Each wheel axle of a small crawler takes its torque from a row of spur gears, and this is the gear on the axle. 960 a year.

Datum is the inboard face of the axle bearing's inner ring, 15 mm bore and about 20 mm across its land. The shaft is a 9.95 mm hexagon, its corners rounded to 0.6 mm. Neighbouring gears have module 1.25 and 20 degree teeth: one with 40 teeth at 45.625 mm centres, one with 33 teeth at 41.25 mm. Their teeth lie from 2 to 7.5 mm inboard of the datum.

The housing wall stands 1.5 mm inboard, with a 29 mm opening round the shaft. A circlip, 16.2 mm across, holds the gear at 5.9 mm. On two of the eight axles a 24 mm hub bears on the gear at 7.5 mm instead.

Torque peaks at 7 N m, in either direction, in grease.

The centres fix the tooth count: 2 x 45.625 / 1.25 - 40 = 33, and the other mesh agrees. The gear is turned, broached, hobbed and case-hardened from 16MnCr5.

At the 20.6 mm pitch radius, 7 N m is 339 N. On a 5.5 mm face that bends the teeth at about 339 / (5.5 x 1.25 x 0.37) = 133 MPa, which hardened teeth bear easily. Hardness is there for wear as the crawler reverses and skids.

A 19 mm boss passes through the wall's opening and bears on the inner ring alone, which puts the teeth 0.5 mm clear of the wall. On the other side a 19 mm recess, 1.6 mm deep, takes the circlip, while the outer face remains as a seat for the 24 mm hub. The hexagon is 10 mm across flats. Its corners have a 0.6 mm radius, since sharp ones would start cracks in hardened steel.

The model, in build123d:

```python
"""Axle gear. The whole train runs in lithium EP grease.

z runs outboard from the crawler's centre plane; the datum, the inner ring's inboard face, lies at z = 39.5.
"""

import math
from build123d import *

MODULE = 1.25
BACKLASH = 0.1
AXLE_TEETH = 33
GEAR_X, GEAR_RECESS_D, GEAR_SEAT_X = (32, 37.5), 19, 33.6
HEX = 10
HEX_CORNER = 0.6
AXLE_BEARING_X = 39.5


def polar(r, angle):
    return r * math.cos(math.radians(angle)), r * math.sin(math.radians(angle))


def corners(points):
    """A closed (r, z) profile; a third number breaks that corner with a chamfer."""
    out = []
    for before, (r, z, *size), after in zip(points[-1:] + points[:-1], points, points[1:] + points[:1]):
        for other in (before, after) if size else ():
            share = size[0] / math.dist((r, z), other[:2])
            out.append((r + (other[0] - r) * share, z + (other[1] - z) * share))
        if not size:
            out.append((r, z))
    return out


def outline(plane, points):
    with BuildSketch(plane) as sketch:
        Polygon(*corners(list(points)), align=None)
    return sketch.sketch


def half_section(points):
    return outline(Plane.XZ, points)


def hexagon(plane, flats, corner=0):
    with BuildSketch(plane) as sketch:
        RegularPolygon(flats / 2, 6, major_radius=False)
        if corner:
            fillet(sketch.vertices(), corner)
    return sketch.sketch


def level(z):
    return Plane.XY.offset(z)


def half_tooth(module, teeth, backlash, r):
    """Half the angle that a 20 degree involute tooth spans at radius r."""
    pitch, pressure = module * teeth / 2, math.radians(20)
    roll = math.acos(min(pitch * math.cos(pressure) / r, 1))
    return math.degrees((math.pi * module / 2 - backlash) / (2 * pitch) + math.tan(pressure) - pressure - math.tan(roll) + roll)


def gear_outline(plane, module, teeth, backlash):
    """Involute teeth, the first on the plane's x axis."""
    pitch = module * teeth / 2
    root, tip = pitch - 1.25 * module, pitch + module
    start = max(root, pitch * math.cos(math.radians(20)))
    with BuildSketch(plane) as sketch:
        with BuildLine():
            for k in range(teeth):
                middle, foot = k * 360 / teeth, half_tooth(module, teeth, backlash, start)
                rise, fall = ([polar(r, middle + side * half_tooth(module, teeth, backlash, r)) for r in (start, (start + tip) / 2, tip)] for side in (-1, 1))
                ThreePointArc(*rise)
                Line(rise[-1], fall[-1])
                ThreePointArc(*fall)
                gap = [polar(root, middle + foot), polar(root, middle + 360 / teeth - foot)]
                Polyline(*([fall[0], *gap, polar(start, middle + 360 / teeth - foot)] if start > root else gap))
        make_face()
    return sketch.sketch


AXLE_GEAR_R, AXLE_GEAR_BOSS = MODULE * (AXLE_TEETH + 2) / 2, 19  # the boss bears on the bearing's inner ring
AXLE_GEAR_PROFILE = [(HEX / 2, GEAR_SEAT_X), (GEAR_RECESS_D / 2, GEAR_SEAT_X, 0.6), (GEAR_RECESS_D / 2, GEAR_X[0]), (AXLE_GEAR_R, GEAR_X[0]), (AXLE_GEAR_R, GEAR_X[1]),
                     (AXLE_GEAR_BOSS / 2, GEAR_X[1]), (AXLE_GEAR_BOSS / 2, AXLE_BEARING_X), (HEX / 2, AXLE_BEARING_X, 0.3)]

with BuildPart() as gear:
    revolve(half_section(AXLE_GEAR_PROFILE), Axis.Z)
    extrude(gear_outline(level(GEAR_X[0]), MODULE, AXLE_TEETH, BACKLASH), amount=AXLE_BEARING_X - GEAR_X[0], mode=Mode.INTERSECT)
    extrude(hexagon(level(GEAR_X[0]), HEX, HEX_CORNER), amount=AXLE_BEARING_X - GEAR_X[0], mode=Mode.SUBTRACT)

result = gear.part
```
